A spindle rotor that runs at 18,000 rpm must be balanced after it is built, and neither its laminated core nor its copper cage may be drilled. Please design a ring that gives us metal to remove at each end.

Take the end face of the core as datum. The steel shaft has a ground seat of 29.04 mm that continues 16 mm beyond it. At the front, a 41 mm shaft shoulder stands at the end of those 16 mm, and the ring has to locate the core from it. A copper end ring, 36 mm inside and 49.3 mm outside, covers the first 7 mm beyond the core and must not be touched.

The finished rotor is pushed through a 50 mm stator bore, ring first. The ring must stay tight at full speed and when warm. Each rotor takes two, which makes 4,000 a year.

The ring needs a slim part that reaches the core through the copper and a thick part to drill. So it has a 34 mm hub, with 1 mm of air inside the end ring, and a 44 mm rim, 8 mm long, standing 1 mm clear of the copper's face. The total of 16 mm fills the distance from core to shoulder. At 44 mm the rim passes the stator bore with 3 mm to spare all round.

A 4 mm hole drilled 5 mm deep into the rim from outside removes 0.5 g at 19.5 mm radius, or about 10 g mm of correction.

C45 steel is turned and blackened. It grows with the steel shaft, so heat does not loosen it. The bore is 29.02 mm, 0.02 mm tight, and the ring is shrunk on hot; 0.5 mm chamfers lead it on. At 18,000 rpm the rim moves at 41.5 m/s, and 7,850 x 41.5² gives only 14 MPa.

CAD program (CadQuery, mm):

```python
"""Balance ring. z = 0 is the rim's outer face; the hub's end, at z = 16, meets the core."""

import cadquery as cq

PRESS = 0.02
ROTOR_SHRINK = 0.04
EDGE = 0.3
LEAD_IN = 0.5
ROTOR_BORE = 29
END_RING_BORE, END_RING_L = 36, 7
BALANCE_D, BALANCE_RIM, BALANCE_HUB, BALANCE_BORE = 44, 8, END_RING_BORE - 2, ROTOR_BORE + ROTOR_SHRINK - PRESS
BALANCE_L = BALANCE_RIM + END_RING_L + 1

result = (
    cq.Workplane("XY")
    .circle(BALANCE_D / 2)
    .extrude(BALANCE_RIM)
    .faces("|Z")
    .edges()
    .chamfer(EDGE)
    .faces(">Z")
    .workplane()
    .circle(BALANCE_HUB / 2)
    .extrude(BALANCE_L - BALANCE_RIM)
    .faces(">Z")
    .edges()
    .chamfer(EDGE)
    .faces(">Z")
    .workplane()
    .hole(BALANCE_BORE)
    .edges("%CIRCLE")
    .edges(cq.selectors.RadiusNthSelector(0))
    .chamfer(LEAD_IN)
)
```
